A robot's side cover is 1,285 mm long and needs one more hold at the middle of its upper edge, just above a drive wheel. Design the part that gives it.

Heights are measured down from the underside of the top frame, a 4.76 mm steel plate whose edge ends 0.2 mm inside the cover's inner face.

- The cover has a hole for an M4 screw 35 mm down and must lie flat against this part.
- The wheel's top is 46 mm down. The wheel is drawn off sideways under this part, with the cover removed.
- A push of 200 N on the cover at the screw must not bend the part for good.
- The screw is driven from outside; nobody can hold a nut behind it.
- Quantity: 100 a year.

A short tongue that hangs from the frame is enough: 30 mm wide, 4.76 mm thick, laser-cut from S355 and welded at its top.

It ends 41 mm below the frame. That leaves 5 mm over the wheel and 6 mm of metal from the screw's centre to the end. The M4 thread is cut in the plate, about seven turns deep, so no nut is needed.

The 200 N push acts 35 mm below the weld: 7 N m. The section there has 30 × 4.76² / 6 = 113 mm³, so the stress is 62 MPa.

A 14 mm tab enters a notch in the frame's edge and sets the place. The front face then stands level with the cover's inside, so the weld bead goes on the other faces.

The model, in build123d:

```python
"""Middle bracket, lying flat. y is the height above the floor: the top frame's underside is at y = 246.24. The cover lies on the face at z = 4.76."""

from build123d import *

PLATE_5 = 4.76
TAB = 4
RIM_Z = 251
MIDDLE_SCREW_Z = 211
BRACKET_W, BRACKET_TAB, MIDDLE_BRACKET_Z = 30, 14, 205  # the wheel passes under the middle bracket
RING_Z = RIM_Z - PLATE_5


def holes(points, d):
    with Locations(*points):
        Hole(d / 2)


def tabs(xs, length, z, depth=TAB):
    with Locations(*[(x, z) for x in xs]):
        Rectangle(length, 2 * depth)


end_z = MIDDLE_BRACKET_Z
threads = [(0, MIDDLE_SCREW_Z)]

with BuildPart() as bracket:
    with BuildSketch():
        with Locations((0, RING_Z)):
            Rectangle(BRACKET_W, RING_Z - end_z, align=(Align.CENTER, Align.MAX))
        tabs([0], BRACKET_TAB, RING_Z)
    extrude(amount=PLATE_5)
    holes(threads, 4)

result = bracket.part
```
